- Rotor of a 48 g quadcopter with four of them; this one turns anticlockwise seen from above.
- Thrust: 0.12 N at 16,300 rpm in hover, 0.18 N at 20,000 rpm, for no more than 1 mN m. Air then flows down through the disc at about 4.5 m/s in hover.
- Datum: front face of the motor, heights upward.
- Shaft: plain, 1 mm, ends at 5.0 mm. The motor's nose, 2.5 mm across, ends at 0.5 mm.
- Motor holder: its rim is at 1.5 mm, with a hole 4.8 mm across.
- Room: the next rotor's axis is 72 mm away; nothing may stand above 8 mm.
- It is pushed on by hand, must stay on in flight, and should survive knocks against furniture.
- 600,000 a year.

A blade that hits furniture should bend, not splinter, so I mould it in PP.

The disc is 56 mm, which leaves 16 mm to its neighbour. Pitch falls from 25° at 5 mm radius to about 11° at the tip. In hover, at 20 mm radius, the blade moves at 34 m/s and air comes down at 4.5 m/s, an inflow angle of 7.5°. The 13.5° there leaves about 6° of incidence.

Two blades balance each other. They are 0.8 mm thick in the middle and just under 0.6 mm at the edges over most of their length, and thicken inside 5 mm radius, where the bending is greatest.

The hub is 4.2 mm across and starts at 0.9 mm. It dips into the holder's hole with 0.3 mm to spare all round and stays 0.4 mm off the motor's nose. The shaft enters 4.1 mm. Three flats in the bore, on a 0.9 mm circle, give way to the 1 mm shaft and grip it, which needs less precision than a round press fit.

The part in CadQuery (millimetres):

```python
"""Propeller B. The hub's underside lies on z = 0, which is 0.9 above the motor's front face; MOTOR_TOP and HEIGHT are measured from the floor that the craft stands on."""

import math
import cadquery as cq

SHAFT_D = 1
SHAFT_OUT = 5
MOTOR_TOP = 27.7
SHAFT_CRUSH = 0.1  # three flats in a propeller's bore are crushed by the shaft, on diameter
PROP_D, HUB_D, HUB_H, HEIGHT = 56, 4.2, 6.4, 35
BLADE_T, BLADE_EDGE, BLADE_CAMBER = 0.8, 0.5, 0.04
ROOT_SWELL, ROOT_END = 2.4, 5  # a blade thickens by this much from this radius inward, and blends into the hub
BLADE = [(0.8, 4, 32, 3.0), (5, 5.6, 25, 3.1), (10, 7.6, 19.5, 3.3), (15, 8.6, 16, 3.5), (20, 8.6, 13.5, 3.7), (24, 7.6, 12, 3.9), (29, 5, 11, 4.1)]  # radius, width, pitch angle, height on the hub
BLADE_PLAN = [(1, 1.3), (5, 2.3), (10, 3.3), (15, 3.9), (20, 3.8), (24.5, 3.0), (27.2, 1.6)]  # radius, half chord


def tan(degrees):
    return math.tan(math.radians(degrees))


def eased(rows, count):
    """Rows at even steps, on curves that pass through the given ones and never overshoot them."""
    steps = [math.hypot(b[0] - a[0], b[1] - a[1]) for a, b in zip(rows, rows[1:])]
    rates = [[(v - u) / h for u, v in zip(a, b)] for a, b, h in zip(rows, rows[1:], steps)]
    slopes = [rates[0], *([2 * p * q / (p + q) if p * q > 0 else 0 for p, q in zip(a, b)] for a, b in zip(rates, rates[1:])), rates[-1]]
    out = []
    for i in range(count):
        s, k = i * sum(steps) / (count - 1), 0
        while k < len(steps) - 1 and s > steps[k]:
            s, k = s - steps[k], k + 1
        t, h = s / steps[k], steps[k]
        out.append([(1 + 2 * t) * (1 - t) ** 2 * a + t * (1 - t) ** 2 * h * p + t * t * (3 - 2 * t) * b + t * t * (t - 1) * h * q
                    for a, b, p, q in zip(rows[k], rows[k + 1], slopes[k], slopes[k + 1])])
    return out


def blade_line(radius, width, pitch, height, offset):
    """A blade's cambered section at a radius along +X, raised by offset(s); s runs from -1 at the trailing to 1 at the leading edge."""
    return [cq.Vector(radius, s * width / 2, height + s * width / 2 * tan(pitch) + BLADE_CAMBER * width * (0.6 - s * s) + offset(s)) for s in (-1, -0.5, 0, 0.5, 1)]


def blade():
    sections = []
    for row in eased(BLADE, 22):
        def half(s, pitch=row[2], swell=ROOT_SWELL * (max(ROOT_END - row[0], 0) / (ROOT_END - BLADE[0][0])) ** 2):
            return (BLADE_EDGE + swell / 2 + (BLADE_T - BLADE_EDGE + swell / 2) * (1 - s * s)) / 2 / math.cos(math.radians(pitch))
        over, under = blade_line(*row, half), blade_line(*row, lambda s: -half(s))
        sections.append(cq.Wire.assembleEdges([
            cq.Edge.makeSpline(over),
            cq.Edge.makeLine(over[-1], under[-1]),
            cq.Edge.makeSpline(under[::-1]),
            cq.Edge.makeLine(under[0], over[0]),
        ]))
    root = [(r, -c) for r, c in BLADE_PLAN]
    plan = cq.Workplane("XY").spline([*BLADE_PLAN, (PROP_D / 2, 0), *root[::-1]]).close().extrude(HUB_H)
    return cq.Workplane(obj=cq.Solid.makeLoft(sections)).intersect(plan)


def make_propeller_b():
    """Turns anticlockwise, seen from above."""
    hub = (
        cq.Workplane("XZ")
        .polyline([(0, 0), (HUB_D / 2 - 0.04, 0), (HUB_D / 2, 1.8), (HUB_D / 2, 4.4), (HUB_D / 2 - 0.06, HUB_H), (0, HUB_H)])
        .close()
        .revolve(360, (0, 0), (0, 1))
        .faces(">Z").edges().fillet(0.8)
    )
    depth = MOTOR_TOP + SHAFT_OUT - HEIGHT + HUB_H
    flats = cq.Workplane("XY").polygon(3, 2 * (SHAFT_D - SHAFT_CRUSH)).extrude(depth)
    bore = cq.Workplane("XY").circle(SHAFT_D / 2 + 0.1).extrude(depth).intersect(flats)
    lead_in = cq.Workplane(obj=cq.Solid.makeCone(SHAFT_D / 2 + 0.3, SHAFT_D / 2 - 0.1, 0.4))
    wing = blade()
    return hub.cut(bore).cut(lead_in).union(wing).union(wing.rotate((0, 0, 0), (0, 0, 1), 180))


result = make_propeller_b()
```
